- Lets a dock's infrared beacon through a floor robot's bumper to a receiver, and hides the receiver from view.
- Datum: the robot's upright axis, window centred straight ahead, 52 mm above the floor.
- It sits in a round-ended rebate, 40.2 by 16.2 mm and 1.2 mm deep, in a wall whose outside has a radius of about 159.8 mm. The opening behind is about 3 mm smaller each way.
- The receiver's two lenses end 151 mm from the axis, 4.5 mm to each side. The bumper, with the window, can move back by 4 mm.
- The bumper knocks against furniture, and nothing may catch on the window.
- Yearly need: 100,000.

The window must pass infrared, look dark and survive knocks, so it is tinted, infrared-clear polycarbonate. It follows the bumper's curve and lies flush in its rebate. At 1.2 mm it fills the depth exactly, and about 0.1 mm stays free all round for placing and adhesive. The outside measures 40 by 16 mm, with fully round ends.

Injection moulding suits the curved shape, parted along its own curve. The gate is the awkward point. On the edge its vestige would hold the window out of the rebate, and on the face it would show. A pip on the back takes it, 1.6 mm across and about 1.4 mm long, its middle 3.5 mm from one end. There it stands in the opening, clear of the bonded ledge. With the bumper pushed back its end is 152.3 mm from the axis, still ahead of the receiver's lenses.

The model, in build123d:

```python
"""Front window. ."""

import math
from build123d import *

WALL = 2.4
DRAFT = 0.55
BODY_R = 160
TOP = 84
SEAM = 31.5
PANE_L, PANE_H, PANE_T, PANE_Z, PANES = 40, 16, 1.2, 52, {-90: 65.5, 0: 0}  # the way each window faces, and how far it lies off that axis
PANE_PIP = (1.6, 3.5)  # across, and how far from the window's end
SIDES = (1, -1)


def polar(r, angle, about=(0, 0)):
    return (about[0] + r * math.cos(math.radians(angle)), about[1] + r * math.sin(math.radians(angle)))


def outline(points):
    """A face inside corners (x, y), or (x, y, radius) where rounded."""
    corners = list(points)
    if sum(a[0] * b[1] - a[1] * b[0] for a, b in zip(corners, corners[1:] + corners[:1])) < 0:
        corners.reverse()
    face = Face(Wire.make_polygon([p[:2] for p in corners]))
    for x, y, *r in corners:
        if r and r[0]:
            face = face.fillet_2d(r[0], [face.vertices().sort_by_distance((x, y, 0))[0]])
    return face


def disc(d, at=(0, 0)):
    return Face(Wire.make_circle(d / 2, Plane((*at, 0))))


def hull(*circles):
    """The face that a band encloses round circles (x, y, r), given anticlockwise."""
    ways = [math.degrees(math.atan2(b[1] - a[1], b[0] - a[0]) - math.acos((a[2] - b[2]) / math.dist(a[:2], b[:2]))) for a, b in zip(circles, circles[1:] + circles[:1])]
    edges = []
    for k, c in enumerate(circles):
        start, end, after = ways[k - 1], ways[k], circles[(k + 1) % len(circles)]
        edges.append(Edge.make_three_point_arc(*(polar(c[2], a, c) for a in (start, start + (end - start) % 360 / 2, end))))
        edges.append(Edge.make_line(polar(c[2], end, c), polar(after[2], end, after)))
    return Face(Wire(edges))


def stadium(length, width, at=(0, 0)):
    return hull(*((at[0] + s * (length - width) / 2, at[1], width / 2) for s in SIDES))


def one(shape):
    """The single face that a combination of sketches leaves."""
    return max(shape.faces(), key=lambda f: f.area)


def prism(sketch, z0, z1, draft=DRAFT, on=Plane.XY):
    """The sketch at z0 of a plane, drawn to z1, its sides leaning in by the draft."""
    solid = Solid.extrude(one(sketch).moved(Pos(0, 0, z0)), (0, 0, z1 - z0))
    if draft:
        walls = [f for f in solid.faces() if abs(f.normal_at().Z) < 0.5]
        solid = solid.draft(walls, Plane((0, 0, z0), z_dir=(0, 0, z1 - z0)), draft)
    return solid.moved(on.location)


def turned(profile, at=(0, 0), z=0):
    """A profile of (r, z) corners, or a face, revolved about an upright axis. The seam lies off the planes of symmetry."""
    face = profile if isinstance(profile, Face) else outline(profile)
    return Solid.revolve(face.moved(Plane.XZ.location), 360, Axis.Z).moved(Location((*at, z), (0, 0, 93)))


def facing(bearing, z=0):
    """An upright plane through the body's axis that faces outward at that bearing."""
    return Plane((0, 0, z), x_dir=(*polar(1, bearing + 90), 0), z_dir=(*polar(1, bearing), 0))


def many(sketches):
    return sketches if isinstance(sketches, list) else [sketches]


def pad(sketches, z0, z1, draft=DRAFT, on=Plane.XY):
    add([prism(s, z0, z1, draft, on) for s in many(sketches)])


def cut(solids):
    add(solids, mode=Mode.SUBTRACT)


def skin(depth):
    """All that lies outside the side wall, and that deep in it."""
    return turned([(BODY_R - depth, SEAM), (BODY_R + 30, SEAM), (BODY_R + 30, TOP), (BODY_R - 0.5 - depth, TOP)])


def pane(bearing, grow, depth):
    """A sensor window's outline, from that deep in the wall outward."""
    return prism(stadium(PANE_L + grow, PANE_H + grow, (PANES[bearing], 0)), 120, 185, 0, facing(bearing, PANE_Z)) & skin(depth)


def pane_pip(bearing):
    """The end of a pip on a window's back, which takes the gate and keeps its vestige out of the rebate."""
    edge = PANES[bearing] + PANE_L / 2
    return facing(bearing, PANE_Z).location * Pos(edge - PANE_PIP[1], 0, math.sqrt((BODY_R - WALL) ** 2 - edge**2))


bearing = 0

with BuildPart() as p:
    add(pane(bearing, 0, PANE_T))
    pad(disc(PANE_PIP[0]), 0, 10, -DRAFT, Plane(pane_pip(bearing)))
    cut(skin(0))

result = p.part
```
